Wipe the rail ahead of a carriage, and cushion the carriage at its end stop. Datum: cap face x = 0, rail base z = 0, middle plane y = 0.

- Cap: 26 mm wide, z = 5 to 19.6.
- Rail: walls y = ±13.4, tops z = 13, floor z = 4.5, gutter 9 wide to z = 3.4; tracks for 2.381 mm balls at y = ±13.2, z = 9.5, with 0.8 mm slots out to y = 15.
- Screw: 7.7 mm, grooved, turning at z = 13.
- Steel carrier: 0.5 mm, on the cap's face, with six 1 mm holes over hollows in the cap. M2 screws with 3.8 mm heads clamp it at y = ±10, z = 13.4.
- Grease boss: 4.6 mm, at y = 5.9, z = 17.
- Stop pins: 2.5 mm, at y = ±5.7, z = 7.3, standing out 4.5 mm. Cushion the last 2 mm.

190 mm/s, grease, light dust. 24,000 a year.

Wiping and cushioning both ask for rubber, so one NBR moulding does both. It is moulded onto the steel carrier and through its six holes, with 1.6 mm heads behind as rivets.

The plate is 1.5 mm thick. Only its first 0.5 mm touches the rail, as a lip that follows floor, gutter, walls and tracks and presses 0.15 mm into them. A full-thickness edge would drag. Small toes wipe the inner edge of the wall tops.

The screw's groove and the slots' edges would cut a lip. So an 8.2 mm bore leaves a gap round the screw, and tongues stand 0.1 mm clear in the slots. Dust can still travel along the open screw groove.

Whole track lips would still lap the slots' edges by 0.14 mm and be cut there. So notches run through the seal's full thickness above and below each tongue, at z = 9.8 to 10.1 and 8.9 to 9.2, from y = ±14.1 outward. They keep the lips 0.2 mm off the edges, but let a little dust through.

Round each pin stands a sleeve, 4.4 mm outside and 2.6 inside. It ends 6.5 mm from the cap, 2 mm beyond the pin, and gives that much before the steel pin meets the stop. Recesses of 4.4 mm let the screw heads bear on the carrier, not on rubber.

CAD program (build123d, mm):

```python
"""End seal."""

from build123d import *

AXIS_Z = 13  # height of the screw
CLEAR = {2: 2.2, 2.5: 2.9, 3: 3.4}  # clearance holes for M2, M2.5 and M3 screws
SEAL_PRESS = 0.15
RAIL_H = 13
CHANNEL_W, FLOOR_Z, CHANNEL_R = 26.8, 4.5, 1
GUTTER_W, GUTTER_Z = 9, 3.4
GUIDE_BALL_D, TRACK_Y, TRACK_Z = 2.381, 13.2, 9.5
WIRE_SLOT_W = 0.8
WIRE_SLOT_Y = 15
BLOCK_W, BLOCK_Z0 = 26, 5
CAP_SCREW_Y = 10
CAP_SCREW_Z = 13.4
CAP_TOP = 19.6
CAP_R = 0.6
PORT_Y = 5.9
PORT_Z = 17
CORE_DEPTH = 3.8
STOP_PIN_Y = 5.7
STOP_PIN_Z = 7.3
SEAL_T = 1.5  # its edges stand upright, flush with the cap's
TOE_Y, TOE_Z, TOE_H, TOE_TOP = 14.5, 13.2, 0.4, 14.2  # a small toe on each side wipes the top of the rail's wall
WIPER_T, TRACK_WIPER_D, GUTTER_WIPER_GAP = 0.5, 2.3, 0.4  # the lip that wipes the channel, and what backs it
SEAL_BORE_D, TONGUE_GAP = 8.2, 0.1  # gap seals round the screw and in the rail's slots, whose edges would cut a lip
TONGUE_NOTCH_Y, TONGUE_NOTCH_H = 14.1, 0.3  # notches above and below the tongues, from this y outward, keep the track lips off those edges
PORT_NOTCH_D, HEAD_RECESS_D = 4.8, 4.4
BUMPER_D, BUMPER_BORE_D, BUMPER_L, BUMPER_R, BUMPER_DRAFT = 4.4, 2.6, 5, 0.3, 1  # sleeves round the stop pins
CARRIER_T, CARRIER_W, CARRIER_Z, CARRIER_GAP, CARRIER_NOTCH_W = 0.5, 24.6, (5.9, 15.9), 9.6, 3.8
RIVET_D, RIVET_HEAD_D, RIVET_HEAD_H = 1, 1.6, 0.6  # the rubber runs through the carrier and forms a head behind it
RIVETS = {(2, 7.2): CORE_DEPTH, (6.3, 12): CORE_DEPTH, (10.4, 7.2): 1.5}  # their places on each side, and the depth of the cap's core that takes each head
STOP_PINS = [(side * STOP_PIN_Y, STOP_PIN_Z) for side in (-1, 1)]
UP = (Align.CENTER, Align.CENTER, Align.MIN)
DOWN = (Align.CENTER, Align.CENTER, Align.MAX)


def mouth(at, out):
    """The place of a hole or screw at a point of a face that looks along out."""
    return Plane(origin=at, z_dir=out).location


def mirrored(half):
    """A closed outline from its right half."""
    return [*half, *[(-y, z) for y, z in reversed(half)]]


def carrier_outline():
    """The steel carrier in an end seal: (y, z)."""
    with BuildSketch() as flat:
        with Locations((0, CARRIER_Z[0])):
            Rectangle(CARRIER_W, CARRIER_Z[1] - CARRIER_Z[0], align=(Align.CENTER, Align.MIN))
        with Locations((0, AXIS_Z)):
            Circle(CARRIER_GAP / 2, mode=Mode.SUBTRACT)
            Polygon(*mirrored([(CARRIER_GAP / 2 - 0.2, -0.5), (CAP_SCREW_Y - 0.5, CARRIER_Z[1] - AXIS_Z + 0.5)]), align=None, mode=Mode.SUBTRACT)
        with Locations(*[(y, z - CARRIER_NOTCH_W / 2) for y, z in STOP_PINS]):
            SlotCenterToCenter(CARRIER_NOTCH_W, CARRIER_NOTCH_W, rotation=90, mode=Mode.SUBTRACT)
        fillet([v for v in flat.vertices() if abs(v.Y - STOP_PIN_Z) > 0.01], CAP_R)
        with Locations((-CAP_SCREW_Y, CAP_SCREW_Z), (CAP_SCREW_Y, CAP_SCREW_Z)):
            Circle(CLEAR[2] / 2, mode=Mode.SUBTRACT)
        with Locations(*mirrored(RIVETS)):
            Circle(RIVET_D / 2, mode=Mode.SUBTRACT)
    return flat.sketch


def make_seal_carrier():
    with BuildPart() as carrier:
        extrude(Plane.YZ * carrier_outline(), amount=CARRIER_T)
    return carrier.part


def wiper_outline():
    """The lip that sweeps floor, gutter, walls and tracks: (y, z)."""
    p, low = SEAL_PRESS, (Align.CENTER, Align.MIN)
    with BuildSketch() as lip:
        for width, z in ((CHANNEL_W, FLOOR_Z), (GUTTER_W, GUTTER_Z)):
            with Locations((0, z - p)):
                RectangleRounded(width + 2 * p, TOE_TOP - z, CHANNEL_R + p, align=low)
        with Locations((0, RAIL_H - p)):
            Rectangle(2 * TOE_Y, TOE_Z + TOE_H - RAIL_H + p, align=low)
        with Locations((-TRACK_Y, TRACK_Z), (TRACK_Y, TRACK_Z)):
            Circle(GUIDE_BALL_D / 2 + p)
    return lip.sketch


def seal_body():
    """The end seal with its carrier's room still filled. Its inner face is x = 0."""
    half = [(BLOCK_W / 2, BLOCK_Z0), (BLOCK_W / 2, TOE_Z), (TOE_Y, TOE_Z), (TOE_Y, TOE_Z + TOE_H), (BLOCK_W / 2, TOE_TOP), (BLOCK_W / 2, CAP_TOP)]
    with BuildPart() as seal:
        with BuildSketch(Plane.YZ) as face:
            Polygon(*mirrored(half), align=None)
            with Locations((PORT_Y, PORT_Z + PORT_NOTCH_D / 2)):
                SlotCenterToCenter(PORT_NOTCH_D, PORT_NOTCH_D, rotation=90, mode=Mode.SUBTRACT)
            fillet([v for v in face.vertices() if abs(v.Y - CAP_TOP) < 0.01 or abs(v.Y - BLOCK_Z0) < 0.01], CAP_R)
            with Locations((-TRACK_Y, TRACK_Z), (TRACK_Y, TRACK_Z)):
                Circle(TRACK_WIPER_D / 2)
            with Locations((0, GUTTER_Z + GUTTER_WIPER_GAP)):
                RectangleRounded(GUTTER_W - 2 * GUTTER_WIPER_GAP, FLOOR_Z, CHANNEL_R - GUTTER_WIPER_GAP, align=(Align.CENTER, Align.MIN))
            with Locations((0, TRACK_Z)):  # tongues that close the rail's slots
                Rectangle(2 * (WIRE_SLOT_Y - TONGUE_GAP), WIRE_SLOT_W - 2 * TONGUE_GAP)
        extrude(amount=SEAL_T)
        extrude(Plane.YZ * wiper_outline(), amount=WIPER_T)
        with BuildSketch(Plane.YZ):  # notches above and below the tongues
            with Locations((0, TRACK_Z)):
                with GridLocations(WIRE_SLOT_Y + TONGUE_NOTCH_Y, WIRE_SLOT_W - 2 * TONGUE_GAP + TONGUE_NOTCH_H, 2, 2):
                    Rectangle(WIRE_SLOT_Y - TONGUE_NOTCH_Y, TONGUE_NOTCH_H)
        extrude(amount=SEAL_T, mode=Mode.SUBTRACT)
        with Locations(mouth((0, 0, AXIS_Z), (1, 0, 0))):
            Cylinder(SEAL_BORE_D / 2, SEAL_T, align=UP, mode=Mode.SUBTRACT)
        with Locations(*[mouth((0, y, z), (-1, 0, 0)) for y, z in mirrored(RIVETS)]):
            Cylinder(RIVET_HEAD_D / 2, RIVET_HEAD_H, align=UP)
        with Locations(*[mouth((CARRIER_T, side * CAP_SCREW_Y, CAP_SCREW_Z), (1, 0, 0)) for side in (-1, 1)]):
            Cylinder(CLEAR[2] / 2, CARRIER_T, align=DOWN, mode=Mode.SUBTRACT)
            Cylinder(HEAD_RECESS_D / 2, SEAL_T, align=UP, mode=Mode.SUBTRACT)  # the screws bear on the carrier
        with BuildSketch(Plane.YZ.offset(SEAL_T)):
            with Locations(*STOP_PINS):
                Circle(BUMPER_D / 2)
        extrude(amount=BUMPER_L, taper=BUMPER_DRAFT)
        fillet(seal.edges().group_by(Axis.X)[-1], BUMPER_R)
        with Locations(*[mouth((0, y, z), (1, 0, 0)) for y, z in STOP_PINS]):
            Cylinder(BUMPER_BORE_D / 2, SEAL_T + BUMPER_L, align=UP, mode=Mode.SUBTRACT)
    return seal.part


with BuildPart() as seal:
    add(seal_body())
    add(make_seal_carrier(), mode=Mode.SUBTRACT)

result = seal.part
```
